Needed: the shell of a vacuum lid that closes a crucible's mouth and hangs from a hoist. 40 a year. Datum: centre of its lower edge, X right, Y to the rear.

- The lower edge stands in a 751.6 mm rebate of a 304 flange with a 742 mm bore, and is welded.
- A 40 mm boss passes vertically through the top on the axis. It pulls up with 5.3 kN, 7.7 kN at proof, spread by a 160 mm plate under the shell.
- Vertical 28 mm tubes pass through at (-198, 0) and (150, -130), and a 10 mm tube at (-139, -143); all are welded in.
- Hose couplings hang down to 221 mm above the edge, at radii of 160 and 212 mm, and need 30 mm free below them.
- Up to 1 bar acts from outside.
- Clean room, 15 to 80 °C; the inside faces an open charge.

A hemisphere on this edge would rise above the hose couplings and enclose them. I use an ellipsoid close to 2:1, rising 191 mm on a 10 mm skirt. At 160 mm radius it stays 38 mm below the couplings, and it meets the flange upright, without the outward push of a shallow cap.

The wall is 4 mm of 304, which welds to its neighbours and can be pickled. With a crown radius of 736 mm, the design rule 0.0625 E (t/R)² allows 3.6 bar from outside. Membrane stress at 1 bar is only 0.1 × 736 / 8 = 9 MPa, so buckling and the joints matter more.

Forty a year suits spinning over one mandrel. The centre hole serves the tailstock first and is finished to 40.3 mm for the boss. The other openings are milled vertically afterwards, 28.3 and 10.3 mm, which leaves 0.3 mm of play for welding.

The model, in FreeCAD:

```python
"""Dome."""

import math

import FreeCAD as App
import Part
from FreeCAD import Vector

DOME_D, DOME_RISE, SKIRT = 750, 191, 10
WALL = 4
WELD_PLAY = 0.3  # round what is welded into a hole
BOSS_D = 40
PORTS = [(-198, 0), (150, -130)]
TUBE_D = 28
SIPHON_AT = (-139, -143)
SIPHON_D = 10
DOME_BORE = DOME_D - 2 * WALL
BOSS_HOLE = BOSS_D + WELD_PLAY
OPENINGS = [*[(at, TUBE_D + WELD_PLAY) for at in PORTS], (SIPHON_AT, SIPHON_D + WELD_PLAY)]


def quarter_ellipse(radius, rise):
    """From the top of the skirt up to the axis."""
    ellipse = Part.Ellipse(Vector(radius, 0, SKIRT), Vector(0, 0, SKIRT + rise), Vector(0, 0, SKIRT))
    return Part.ArcOfEllipse(ellipse, 0, math.pi / 2).toShape()


outer = quarter_ellipse(DOME_D / 2, DOME_RISE)
inner = quarter_ellipse(DOME_BORE / 2, DOME_RISE - WALL)
crown = Part.makeLine(Vector(0, 0, SKIRT + DOME_RISE), Vector(0, 0, SKIRT + DOME_RISE - WALL))
skirt = Part.makePolygon([
    Vector(DOME_BORE / 2, 0, SKIRT),
    Vector(DOME_BORE / 2, 0, 0),
    Vector(DOME_D / 2, 0, 0),
    Vector(DOME_D / 2, 0, SKIRT),
])
profile = Part.Face(Part.Wire([outer, crown, inner, *skirt.Edges]))
dome = profile.revolve(Vector(0, 0, 0), Vector(0, 0, 1), 360)

for (x, y), d in [((0, 0), BOSS_HOLE), *OPENINGS]:
    dome = dome.cut(Part.makeCylinder(d / 2, DOME_RISE + 2 * SKIRT, Vector(x, y, 0)))

result = dome
Part.show(result)
```
